- This is the ornamental inlay round a guitar's oval soundhole.
- Datum: the hole's centre, on the guitar's middle line.
- Hole: 54 mm across, 70 mm along the strings.
- Soundboard: 2.5 mm spruce, arched across to a radius of 3,592 mm. A recess will be routed to suit the inlay, and at least 1.5 mm of wood must stay under it.
- A land of about 4 mm of bare spruce stays between hole and inlay.
- Fingerboard: its corners lie 56 mm from the datum toward the head.
- Bridge: its front edge lies 122 mm from the datum toward the tail.
- No load; rubbed by the pick. It must be cheap.
- 1,000 a year.

With no load to carry, cost and a clean edge decide. One ring of dark ABS, 0.8 mm thick, replaces an inlay built up from many strips, and needs only through cuts in a sheet. It leaves 1.7 mm of spruce below it. At that thickness it takes the soundboard's slight arch easily.

The inner edge is an ellipse of 63 x 79 mm, which stays 4.5 mm clear of the hole. The outer edge is a smooth curve, the same on both sides. It reaches 46 mm toward the head, clear of the fingerboard, and runs to a point 65.5 mm toward the bridge. The ring is 6.5 mm wide at the head end, enough to handle without breaking. Two small barbs, 3 mm wide with round ends, stand out beside the point as ornament.

CAD program (CadQuery, mm):

```python
"""Rosette."""

from math import atan2, degrees, hypot, radians, tan
import cadquery as cq

FAR = 600  # reach of trimming shapes
TOP_T = 2.5
CREASE_Y = 150
NECK_SLOPE = 3
TOP_R = 3600
HOLE_Y, HOLE_W, HOLE_L = 295, 54, 70
ROSETTE_GAP, ROSETTE_T = 4.5, 0.8
ROSETTE = [(0, 46), (29, 32), (39.5, -4), (31, -36), (14, -54), (0, -65.5)]  # half the outer edge, about the soundhole
BARB, BARB_W = [(20.5, -49), (12, -56)], 3


def slope(angle):
    return tan(radians(angle))


def top_r(y):
    """Radius of the soundboard's arch at y, measured from the guitar's tail. The board is bent at CREASE_Y and falls from there toward the neck."""
    return TOP_R - (y - CREASE_Y) * slope(NECK_SLOPE)


def rosette_outline():
    """The inlay, as a flat face at the underside of the top."""
    base = cq.Workplane("XY", origin=(0, 0, -TOP_T))
    (x0, y0), (x1, y1) = BARB
    barb = (
        base.center((x0 + x1) / 2, (y0 + y1) / 2)
        .slot2D(hypot(x0 - x1, y0 - y1) + BARB_W, BARB_W, degrees(atan2(y0 - y1, x0 - x1)))
        .extrude(-1)
    )
    hole = (
        cq.Workplane("XY", origin=(0, 0, -TOP_T - 2))
        .ellipse(HOLE_W / 2 + ROSETTE_GAP, HOLE_L / 2 + ROSETTE_GAP)
        .extrude(3)
    )
    half = (
        cq.Workplane("XY", origin=(0, 0, -TOP_T))
        .spline(ROSETTE, tangents=[(1, 0), (-1, -1)])
        .close()
        .extrude(-1)
        .union(barb)
    )
    blank = half.union(half.mirror("YZ")).cut(hole)
    # cleaning the flat face joins the two halves of the edge smoothly at the top
    return blank.faces(">Z").clean()


arch = (
    cq.Workplane("XZ", origin=(0, FAR / 2, -top_r(HOLE_Y)))
    .circle(top_r(HOLE_Y))
    .circle(top_r(HOLE_Y) - ROSETTE_T)
    .extrude(FAR)
)

rosette = (
    rosette_outline()
    .wires()
    .toPending()
    .extrude(2 * TOP_T, combine=False)
    .intersect(arch)
)

result = rosette
```
